A slide-in drone battery needs its case closed for good, with the contents held still. Datum: x along the slide from the drone's origin, z up, mm.
- Tray: ABS, top rim at z 26, walls 1.0, 28 wide. Its nose is at x 0.5 with 1.5 corner chamfers; the end plate's inner face is at x 59.7.
- Guides in the drone pass at z 27.2; the nose goes in first.
- Cell with a 5 thick foam pad on it, from z 21.8, 26 x 16, centred at x 30.3; to be squeezed by about a third.
- Charger board, x 1.6 to 13.6, 25.4 wide, upper face z 24.6; to be held down. At y ±8.5 it carries terminal feet, 5.4 wide and 0.3 thick, back to x 6.
- Spring contacts push on the terminals.
- Users must not be able to open it.
- 300,000 a year.

Between the tray's rim and the guides there is 1.2 mm. A flat ABS plate 1 mm thick uses 1.0 of it and leaves 0.2 mm to slide. ABS also welds to a tray of the same plastic by ultrasound, so the case can stay shut without screws. A lid that lies flat on a flat rim, though, has no ridge to start the melt, and such a weld is patchy and may be prised open. So the underside has a pointed bead 0.25 mm high and 0.5 mm wide over each side wall, at y ±13.5 from x 3 to 59. Spread over the 1 mm rim, its melt lifts the lid by 0.06 mm at most, which still leaves 0.14 mm under the guides.

The rest of the lid is ribs on its underside, all moulded in one direction. Two of them, 0.8 mm high, press on the foam and leave it 3.5 mm of its 5 mm beneath them, so the cell can't rattle and still has room to swell a little. Two along the sides reach down to the board at z 24.6. A pair across the terminals stops 0.3 mm higher, on their feet, so the push of the contacts can't lift them off the board. Both these pairs are made 0.06 mm longer than those heights ask, or the melt under the lid could hold them that far clear of the board and the feet.

Lips along the tray's walls, with 0.1 mm of play, place the lid before welding. The front upper edge has a 0.5 mm chamfer, which leads the battery under the guides.

The model, in OpenSCAD:

```openscad
// Battery lid.

$fn = 96;
eps = 0.01;

ARM_WALL = 1.0;
RIB = 1.0;
DEEP_RIB = 1.3;
SEAM = 0.1;
BATTERY_X = 0.5;
BATTERY_W = 28;
BATTERY_TOP = 27;
LID_T = 1;
NOSE_CORNER = 1.5;
NOSE_EDGE = 0.5;
BATTERY_FACE = [[58.1, 8.6], [61.2, 27.4]];  // x, z of the end plate's lower and upper edge
PAD_X = 30.3;
PAD = [26, 16, 5];
CHARGER_X = [1.6, 13.6];
CHARGER_Z = 24.6;
CHARGER_NOTCH = [2.5, 4.7];
CONTACT_Y = 8.5;
CONTACT_T = 0.3;
TERMINAL_W = 5.4;
// pointed bead that starts the weld
BEAD_X = [3, 59];
BEAD_W = 0.5;
BEAD_H = 0.25;
MELT = BEAD_W * BEAD_H / 2 / ARM_WALL;  // how far the bead, spread over the tray's rim, can lift the lid

rim = BATTERY_TOP - LID_T;
inner = BATTERY_W / 2 - ARM_WALL - SEAM;

function about(middle, size) = [middle - size / 2, middle + size / 2];

function face_x(z) =
    let (a = BATTERY_FACE[0], b = BATTERY_FACE[1])
    a[0] + (b[0] - a[0]) * (z - a[1]) / (b[1] - a[1]);

module both_sides() {
    children();
    mirror([0, 1, 0]) children();
}

// A rib under the lid, reaching down to z.
module rib(xs, ys, z) {
    translate([xs[0], ys[0], z])
        cube([xs[1] - xs[0], ys[1] - ys[0], rim + eps - z]);
}

// A profile of (y, z) points drawn out from x0 to x1.
module lengthwise(profile, x0, x1) {
    translate([x0, 0, 0])
        rotate([90, 0, 90])
            linear_extrude(x1 - x0)
                polygon(profile);
}

// The battery in plan, with the chamfered corners of its nose.
module battery_outline(end) {
    side = BATTERY_W / 2;
    polygon([
        [BATTERY_X, -side + NOSE_CORNER],
        [BATTERY_X + NOSE_CORNER, -side],
        [end, -side],
        [end, side],
        [BATTERY_X + NOSE_CORNER, side],
        [BATTERY_X, side - NOSE_CORNER]
    ]);
}

module plate() {
    difference() {
        translate([0, 0, rim])
            linear_extrude(LID_T)
                battery_outline(face_x(rim) - 1.35);
        // chamfer along the top of the nose
        translate([BATTERY_X, 0, BATTERY_TOP])
            rotate([90, 0, 0])
                linear_extrude(BATTERY_W, center = true)
                    polygon([
                        [-eps, -NOSE_EDGE - eps],
                        [NOSE_EDGE + eps, eps],
                        [-eps, eps]
                    ]);
    }
}

union() {
    plate();
    both_sides() {
        // lips that locate it, and ribs that hold the cell, the board and its terminals down
        rib(about(PAD_X, PAD[0]), about(PAD[1] / 4, RIB), rim - 0.8);
        rib([CHARGER_X[1] + 2, 57], [inner - RIB, inner], rim - 1);
        rib([CHARGER_NOTCH[0] + RIB / 2, CHARGER_X[1]], [inner - DEEP_RIB, inner], CHARGER_Z - MELT);
        rib([CHARGER_NOTCH[0] + RIB / 2, CHARGER_NOTCH[0] + 1.5 * RIB],
            [CONTACT_Y - TERMINAL_W / 2, inner], CHARGER_Z + CONTACT_T - MELT);
        // weld beads over the middle of the tray's side walls, as moulded
        y = about((BATTERY_W - ARM_WALL) / 2, BEAD_W);
        lengthwise([
            [y[0], rim + eps],
            [y[0], rim],
            [(y[0] + y[1]) / 2, rim - BEAD_H],
            [y[1], rim],
            [y[1], rim + eps]
        ], BEAD_X[0], BEAD_X[1]);
    }
}
```
